Design the bracket that hangs the front end of a landing skid under a drone's main beam.

- Datum: the point on the beam's flat underside straight above the leg's cross bolt. The beam is 40 mm wide front to back.
- Leg: 25 mm round tube. An 8 mm bolt crosses it level, 54 mm below the datum. From there the tube runs forward and down at 30°; behind the bolt it ends after 20 mm.
- The beam has two M5 threaded inserts on a line parallel to the bolt, 56 mm inboard and 23 mm outboard of the datum.
- Load: 350 N upward in a hard landing, and side knocks when a skid catches.
- A bent leg must be replaceable with hand tools.
- Mud, rain and chemicals. 2,000 a year.

Everything that matters here lies in one cross-section: a flange under the beam and two cheeks beside the tube. So I extrude that section in 6061-T6, saw it into 48 mm lengths, drill and anodise it. The same piece serves both sides of the aircraft.

The cheeks stand 25.2 mm apart, which leaves the 25 mm tube 0.2 mm, and are 3.4 mm thick. They reach 70 mm down, 16 mm past the bolt. The slot is open at both ends and below, so the tube can leave at its 30° slope, and a bent leg drops out once the bolt is drawn.

A 3 mm web joins the cheeks above the tube and makes a closed box with the flange. From the inboard cheek a sloping strut runs up to the flange near the far screw. Side knocks then pull and push along the strut instead of bending the cheeks at their roots.

The flange is 4 mm thick, with 5.5 mm holes for the M5 screws.

The model, in CadQuery:

```python
"""Leg bracket."""

import cadquery as cq


def oblong(length, width, r=0, at=(0, 0)):
    return [(at[0] + i * length / 2, at[1] + j * width / 2, r) for i, j in ((1, -1), (1, 1), (-1, 1), (-1, -1))]


FRAME_Z, FRAME_H = 356, 80
FRAME_LOW = FRAME_Z - FRAME_H / 2
BEAM_Y = 112
LEG_PIN = cq.Vector(199, BEAM_Y, 262)
BRACKET_L, BRACKET_HALF, BRACKET_FLANGE, BRACKET_SCREWS = 48, 16, 4, (-56, 23)
BRACKET_SECTION = [(30, 0, 0.5), (-63, 0, 0.5), (-63, -4, 1), (-49, -4, 1), (-16, -40, 8), (-16, -70, 1.5), (-12.6, -70, 0.5), (-12.6, -22, 2),
                   (12.6, -22, 2), (12.6, -70, 0.5), (16, -70, 1.5), (16, -4, 1.5), (30, -4, 1)]
BRACKET_VOIDS = [[(-44.5, -4, 1.5), (-16, -35, 1.5), (-16, -4, 1.5)], oblong(25.2, 15, 2, (0, -11.5))]


def pad(corners):
    """A block across the bracket's length from corners (x, z, radius)."""
    body = cq.Workplane("XZ").polyline([c[:2] for c in corners]).close().extrude(BRACKET_L / 2, both=True)
    for x, z, r in corners:
        body = body.edges("|Y").edges(cq.selectors.NearestToPointSelector((x, 0, z))).fillet(r)
    return body


def make_leg_bracket():
    bracket = pad(BRACKET_SECTION)
    for void in BRACKET_VOIDS:
        bracket = bracket.cut(pad(void))
    screws = (
        cq.Workplane("XY")
        .pushPoints([(u, 0) for u in BRACKET_SCREWS])
        .circle(5.5 / 2)
        .extrude(-(BRACKET_FLANGE + 0.5))
    )
    pin = (
        cq.Workplane("YZ", origin=(0, 0, LEG_PIN.z - FRAME_LOW))
        .circle(8.2 / 2)
        .extrude(BRACKET_HALF + 1, both=True)
    )
    return bracket.cut(screws).cut(pin)


result = make_leg_bracket()
```
